You're designing the front half of a tilting camera head for a drone. It holds the camera and closes round a servo.

Origin on the tilt axis, x left, y rearward, z up.
- **Camera:** 8 x 8 x 4 mm, barrel 5.5 mm wide and 1.0 mm long, looking forward at z = -5.5. It must sit level.
- **Trim frame:** lies on a flat face at y = -11, with 1.1 mm pegs at x = ±7.2, z = 0. It has two windows, and the upper one should look like a second lens.
- **Servo:** x -3.8 to 9.2, y ±4, z -4 to 10.5, with a 2.8 mm chamfer along its upper left edge.
- **Bearings:** a 3.9 mm shaft on the left, which needs clearance, and a 5.35 mm pin on the right, which bears.
- **Rear half:** meets yours at y = 0 and brings 1.4 mm thread-forming screws at (x, z) = (7.3, -7.2) and (-7.3, 7.2), reaching y = -4.6.
- **Supports:** 22 mm apart, and 21.5 mm at the bearings.

Servo torque reaches 0.02 N m. 100,000 a year.

A thin shell with many small seats calls for injection moulding. ABS keeps its shape and takes glue. The split through the tilt axis gives each half an open bearing, so the head closes round its shaft and pin, and everything draws forward and back.

The shell is 21.2 mm wide between the supports, with 1.1 mm walls. Its half bearings are 4.5 mm on the left, clear of the shaft, and 5.6 mm on the right, for 0.25 mm of play.

The barrel stands in a 5.6 mm hole. That alone would let the camera turn, so two ribs 8.06 mm apart hold its sides level. Two cross ribs stop 4.03 mm from the axis and steady the servo.

Screw bosses have 1.1 mm pilots 5.2 mm deep, deeper than the screws reach. Two 1.2 mm holes take the trim's pegs. A ring sunk 0.2 mm into the face imitates the upper lens. Two small ridges run along the top corners.

The part in build123d (millimetres):

```python
"""Camera front."""

import math
from functools import cache
from build123d import *

WALL = 1.2
DRAFT = 1.0
CORE_DRAFT = 0.6
PLAY = 0.2  # on the diameter of a moulded journal
CEMENT = 0.1  # on the diameter of a cemented peg
PILOT_D = 1.1
BOSS_D = 3.0
HEAD = [(6.8, -12.8), (10.6, -9.2), (10.6, 9.2), (6.8, 12.8)]  # x, z
HEAD_FRONT = -11
HEAD_BEVEL = 1.9
HEAD_WALL = 1.1
BEZEL_PEG = (7.2, 1.1)  # x, diameter
HEAD_RIB, HEAD_RIB_Y = [(5.5, 12.2), (5.9, 13.4), (6.7, 13.4), (7.1, 12)], -8.6  # x, z; its front
LENS_OFFSET = 5.5
HEAD_SCREWS = [(7.3, -7.2), (-7.3, 7.2)]
CAMERA_PIN_D = 5.4  # nominal; the pin itself is 5.35
SERVO = (13, 8, 14.5)  # along its shaft, thickness, length
SERVO_RIBS_Z = (1.2, 8)
SERVO_SHAFT_D = 3.9
CAMERA_MODULE = (8, 4, 5.5, 1.0)  # square, thickness, barrel diameter, barrel length
CAMERA_RIB, CAMERA_RIB_PLAY = (1.1, 7, 3), 0.03  # thickness, length and height of the two ribs that hold the module level
ACROSS = Plane.XZ  # sketches in x and z, extruded toward the nose
ALONG = Plane.YZ  # sketches in y and z, extruded to the left


def both(half):
    """A closed outline from its left half."""
    return [*half, *((-x, y) for x, y in reversed(half))]


def box(x0, x1, y0, y1):
    return [(x0, y0), (x1, y0), (x1, y1), (x0, y1)]


def inset(outline, by):
    """The outline with every side moved inward."""
    points = [Vector(*p) for p in outline]
    way = math.copysign(1, sum(a.cross(b).Z for a, b in zip(points, points[1:] + points[:1])))
    normals = [Vector(0, 0, way).cross(b - a).normalized() for a, b in zip(points, points[1:] + points[:1])]
    corners = [p + (m + n) * (by / (1 + m.dot(n))) for p, m, n in zip(points, normals[-1:] + normals[:-1], normals)]
    return [(p.X, p.Y) for p in corners]


def prism(outline, start, end, slope=DRAFT, on=Plane.XY):
    """An outline (corners or a sketch), true at start, extruded to end and narrowing by slope on the way."""
    with BuildPart() as part:
        with BuildSketch(on.offset(start)):
            if isinstance(outline, list):
                Polygon(*outline, align=None)
            else:
                add(outline)
        extrude(amount=end - start)
        if slope:
            pull = on.z_dir * math.copysign(1, end - start)
            draft([f for f in part.faces() if abs(f.normal_at().dot(pull)) < 0.5], Plane(on.offset(start).origin, z_dir=pull), slope)
    return part.part


def pin(at, root, tip, d, slope=CORE_DRAFT, on=Plane.XY):
    """A boss or a core pin: d at its tip, wider at its root by the draft."""
    length = abs(tip - root)
    place = Plane(on.from_local_coords((*at, root)), x_dir=on.x_dir, z_dir=on.z_dir * math.copysign(1, tip - root))
    with BuildPart(place) as part:
        if slope:
            Cone(d / 2 + length * math.tan(math.radians(slope)), d / 2, length, align=(Align.CENTER, Align.CENTER, Align.MIN))
        else:
            Cylinder(d / 2, length, align=(Align.CENTER, Align.CENTER, Align.MIN))
    return part.part


def bar(profile, start, end, on=ALONG):
    return prism(profile, start, end, 0, on)


def paired(part):
    return [part, part.mirror(Plane.YZ)]


def head_body(end, depth=0):
    """The front or back half of the head, from the plane of the axis to y = end."""
    way = -math.copysign(1, end)
    outline, length = inset(both(HEAD), depth), abs(end) - depth
    bevel = HEAD_BEVEL - 0.6 * depth
    with BuildPart() as part:
        add(prism(outline, 0, way * (length - bevel), DRAFT, ACROSS))
        add(prism(inset(outline, (length - bevel) * math.tan(math.radians(DRAFT))), way * (length - bevel), way * length, 38, ACROSS))
    return part.part


def trunnion_holes():
    return [pin((0, 0), 8, 12, SERVO_SHAFT_D + 0.6, 0, ALONG), pin((0, 0), -8, -12, CAMERA_PIN_D + PLAY, 0, ALONG)]


@cache
def head_half(end):
    """Shell with half of each trunnion's hole, and ribs that seat the servo."""
    way = -math.copysign(1, end)
    floor = way * (abs(end) - HEAD_WALL / 2)
    with BuildPart() as half:
        add(head_body(end))
        add(head_body(end, HEAD_WALL), mode=Mode.SUBTRACT)
        add([prism(box(-3.6, 3.6, z, z + WALL), way * (SERVO[1] / 2 + 0.03), floor, -CORE_DRAFT, ACROSS) for z in SERVO_RIBS_Z])
        add(trunnion_holes(), mode=Mode.SUBTRACT)
    return half.part


face, (thickness, length, height) = -HEAD_FRONT, CAMERA_RIB
wall, side = HEAD_FRONT + HEAD_WALL, CAMERA_MODULE[0] / 2 + CAMERA_RIB_PLAY
rib = [(side, wall - 0.3), (side + thickness, wall - 0.3), (side + thickness, wall + height), (side + 0.3, wall + height), (side, wall + height - 0.6)]
x, z = HEAD_SCREWS[0]
with BuildPart() as ridge:  # on a top corner, ramped at its front
    add(prism(HEAD_RIB, 0, -HEAD_RIB_Y, CORE_DRAFT, ACROSS))
    split(bisect_by=Plane((0, HEAD_RIB_Y, HEAD[-1][1] - 0.2), z_dir=(0, -1, 2)), keep=Keep.BOTTOM)
with BuildPart() as front:
    add(head_half(HEAD_FRONT))
    add(paired(ridge.part))
    add(paired(bar(rib, -LENS_OFFSET - length / 2, -LENS_OFFSET + length / 2, Plane.XY)))
    add(bar(box(side + thickness / 2, x, z - 1.3, z + 1.3), -wall + 0.3, -wall - height, ACROSS))  # web to the screw's boss
    add([pin(at, face - HEAD_WALL / 2, 0, BOSS_D, on=ACROSS) & head_body(HEAD_FRONT, HEAD_WALL / 2) for at in HEAD_SCREWS])
    add([pin(at, 0, 5.2, PILOT_D, 0, ACROSS) for at in HEAD_SCREWS], mode=Mode.SUBTRACT)
    add(pin((0, -LENS_OFFSET), face, face - HEAD_WALL, CAMERA_MODULE[2] + 0.1, 0, ACROSS), mode=Mode.SUBTRACT)
    add(paired(pin((BEZEL_PEG[0], 0), face, face - HEAD_WALL - 0.2, BEZEL_PEG[1] + CEMENT, 0, ACROSS)), mode=Mode.SUBTRACT)
    with BuildSketch(ACROSS.offset(face)):  # dummy lens in the upper window
        with Locations((0, LENS_OFFSET)):
            Circle(CAMERA_MODULE[2] / 2)
            Circle(CAMERA_MODULE[2] / 4, mode=Mode.SUBTRACT)
    extrude(amount=-0.2, mode=Mode.SUBTRACT)

result = front.part
```
